Competition robots wear a removable padded bumper. This is the rigid backing along each long side. Datum: the middle of its length, on the inner face at the lower edge.

- League height: 127 mm.
- End boards, 18 mm thick, meet it at right angles. Their inner faces are at ±412 mm, and their ends reach 6 mm past this part's inner face. Over the last 43 mm at each end those faces are stepped back 3 mm, to ±415 mm, for the angle named next.
- Each corner is tied by a metal angle, 40 × 40 × 3 mm and 120 mm long, centred in height, with wood screws 25 mm from its heel at mid-height and 40 mm above and below. The angle must not stand out inside.
- The robot's frame lies about 1.6 mm inside, which leaves 1.2 mm beside the cloth. It backs the board along a line 75 mm up, and at both ends.
- Foam covers the outside. Cloth is pulled round the long edges and stapled inside.
- A ram brings 5.4 kN, spread along the length.
- 1,600 a year.

The board must spread a blow, hold screws and staples, and cost little. Plywood 18 mm thick does all three, and saw and router need no tooling of their own.

The lower half is the less supported one. If half the ram, 2.7 kN, acts 43 mm below the frame's line, the moment is 116 N m. Over the full 860 mm length that is about 2.5 MPa. A blow on one spot is harsher and remains to be tested.

At each end a rebate 6 mm deep takes the end board. Its shoulder carries a blow from the end, so that the corner screws don't. For that it stands at ±415 mm, against the end board's stepped face. At ±412 mm, in line with the rest of that board's inner face, it would stand 3 mm clear, and the blow would reach this board only through the angle's edge and screws. A shallower step of 3 mm sinks the metal angle flush, which keeps the narrow gap to the frame free.

The screws get 2.8 mm pilot holes, so that the plies don't split near the ends. The two long inner edges are rounded to 2 mm, because the cloth is pulled tight over them.

The part in CadQuery (millimetres):

```python
"""Side board."""

import cadquery as cq

IN = 25.4
WOOD_PILOT = 2.8
BOARD_T = 18
BOARD_H = 5 * IN
BOARD_EDGE_R = 2
REBATE = 6
BOARD_X = 412
ANGLE = 40
ANGLE_T = 3
ANGLE_SCREWS = (-40, 0, 40)
ANGLE_SCREW_OUT = 25


def angle_pilots(half):
    return [(side * (half + ANGLE_T - ANGLE_SCREW_OUT), BOARD_H / 2 + v) for side in (-1, 1) for v in ANGLE_SCREWS]


def board(half, beyond, steps, pilots):
    """A backing board that runs on beyond the inner corners; steps (start, depth) are cut across its ends."""
    plank = (
        cq.Workplane("XY", origin=(0, 0, -BOARD_T))
        .box(2 * (half + beyond), BOARD_H, BOARD_T, centered=(True, False, False))
        .edges("|X and >Z")
        .fillet(BOARD_EDGE_R)
    )
    for start, depth in steps:
        plank = plank.cut(
            cq.Workplane("XY")
            .pushPoints([(start + ANGLE, 0), (-start - ANGLE, 0)])
            .box(2 * ANGLE, 3 * BOARD_H, 2 * depth)
        )
    return plank.copyWorkplane(cq.Workplane("XY")).pushPoints(pilots).hole(WOOD_PILOT)


# The rebate's shoulder bears on the end board's face, which is stepped back by the angle's thickness
SIDE_BOARD = BOARD_X, BOARD_T, [(BOARD_X + ANGLE_T - ANGLE, ANGLE_T), (BOARD_X + ANGLE_T, REBATE)], angle_pilots(BOARD_X)


result = board(*SIDE_BOARD)
```
